A small camera drone has a closing plate under its main plate. The closing plate carries a 28 g video transmitter. Four of these pieces hold the two plates apart.

- Main plate's underside to closing plate's upper face: 25 mm.
- An M2 screw comes through each plate on the piece's axis. The upper one enters 4.9 mm, the lower one 5.5 mm. Each may pull 500 N when tightened.
- The piece stands in a plastic tower whose bore is 3.9 mm at the top and 4.4 mm at the bottom. The tower slides over it from below.
- Flight load is under 1 N a piece, at 8 g.
- A mechanic must be able to hold it while turning the upper screw, before the tower goes on.
- 4,000 a year.

The tower's 3.9 mm bore sets the diameter. I take 3.3 mm, which leaves room for a rolled knurl that fingers or pliers can hold. Length is the 25 mm gap.

Both ends are tapped M2, 6.4 mm deep, so the longer screw's 5.5 mm doesn't bottom. The middle 12.2 mm stays solid.

The thread leaves a wall of 0.65 mm, or 5.4 mm² of metal. A screw pulling 500 N puts 500/5.4 = 93 MPa in it. 7075-T6 takes about five times that, and the post weighs only 0.5 g. Flight loads hardly count beside the screw's pull.

It is turned from bar and knurled on the same lathe. The ends have 0.2 mm chamfers, which lead the tower on.

CAD program (FreeCAD, mm):

```python
"""Long post. The knurl is rolled on the lathe and not drawn."""

import FreeCAD as App
import Part
from FreeCAD import Vector

LONG_POST_D = 3.3
LONG_POST_L = 25
POST_THREAD = 6.4
POST_CHAMFER = 0.2
d = LONG_POST_D
length = LONG_POST_L

post = Part.makeCylinder(d / 2, length)
rims = [e for e in post.Edges if isinstance(e.Curve, Part.Circle)]
post = post.makeChamfer(POST_CHAMFER, rims)

bottom_hole = Part.makeCylinder(1, POST_THREAD)
top_hole = Part.makeCylinder(1, POST_THREAD, Vector(0, 0, length - POST_THREAD))

result = post.cut(bottom_hole).cut(top_hole)
Part.show(result)
```
